- Covers the water jacket and wiring of an effusion cell, and must come off for service.
- It stands on the floor of the flange's recess; heights count from there.
- Collar at the rear: 94.2 mm outside, 16 mm high, with six M3 threads 11 mm up, at 0° and every 60°. The screws' heads are 3 mm high.
- Water jacket: 93 mm across, from 102.7 to 282.7 mm. The wiring lies behind it.
- Nose ring at the front: a socket 95.7 mm across and 7 mm deep, its shoulder at 283.7 mm. The ring weighs 0.1 kg.
- Everything must pass a 110 mm opening.
- Vacuum at 1e-10 mbar inside and out; the wiring space must pump out quickly.
- Make 60 a year.

With vacuum on both sides the tube carries no pressure, only itself and the nose ring, so a 1 mm wall will do. Stock 316L tube of 96 mm leaves 0.5 mm round the jacket. Over the screw heads it measures 102 mm, which clears the opening by 4 mm on each side.

Stock tube is not round enough to fit its neighbours, so both ends are turned. The rear 17 mm is bored to 94.4 mm, for 0.2 mm of play on the collar. The front 7.5 mm is turned down to 95.6 mm for the nose ring. Each seat keeps 0.8 mm of wall. The length of 283.7 mm brings the front end to the ring's shoulder.

Six 3.4 mm holes take the M3 screws. Three 4 mm holes, 35.2 mm from the rear end, lie between collar and jacket, where neither covers them. They let the wiring space pump out directly, not just through the narrow gaps at the nose.

CAD program (FreeCAD, mm):

```python
"""Shroud tube."""

import math

import FreeCAD as App
import Part
from FreeCAD import Vector

FLOOR = 1.2
EDGE = 0.5
CLEAR = {2.5: 2.9, 3: 3.4, 4: 4.3}  # holes for screws and studs
REACH, SHROUD_D = 290, 96
VENT_D, VENT_Z, VENT_ANGLES = 4, 34, (60, 180, 300)
NOSE_D = 97.8
NOSE_L = 14.5
NOSE_SEAT_D = 95.6
NOSE_LAP = 7
SHROUD_WALL, SHROUD_SEAT_D, SHROUD_SEAT_L = 1, 94.4, 17
COLLAR_THREAD = 3
COLLAR_SCREW_Z = 11
COLLAR_ANGLES = range(0, 360, 60)
SHROUD_L = FLOOR + REACH - NOSE_L + NOSE_LAP


def boss(d, z0, z1):
    return Part.makeCylinder(d / 2, z1 - z0, Vector(0, 0, z0))


def cross_hole(shape, d, z, length, angles=(0,)):
    for a in angles:
        outward = Vector(math.cos(math.radians(a)), math.sin(math.radians(a)), 0)
        shape = shape.cut(Part.makeCylinder(d / 2, length, Vector(0, 0, z), outward))
    return shape


def groove(shape, root_d, d, z, width):
    z0, z1 = z - width / 2, z + width / 2
    return shape.cut(boss(d, z0, z1).cut(boss(root_d, z0, z1)))


def make_tube(d, inside, length):
    return boss(d, 0, length).cut(boss(inside, 0, length))


shroud = make_tube(SHROUD_D, SHROUD_D - 2 * SHROUD_WALL, SHROUD_L)
shroud = shroud.cut(boss(SHROUD_SEAT_D, 0, SHROUD_SEAT_L))
shroud = groove(shroud, NOSE_SEAT_D, NOSE_D, SHROUD_L, 2 * (NOSE_LAP + EDGE))
shroud = cross_hole(shroud, VENT_D, FLOOR + VENT_Z, SHROUD_D, VENT_ANGLES)
shroud = cross_hole(shroud, CLEAR[COLLAR_THREAD], COLLAR_SCREW_Z, SHROUD_D, COLLAR_ANGLES)

result = shroud
Part.show(result)
```
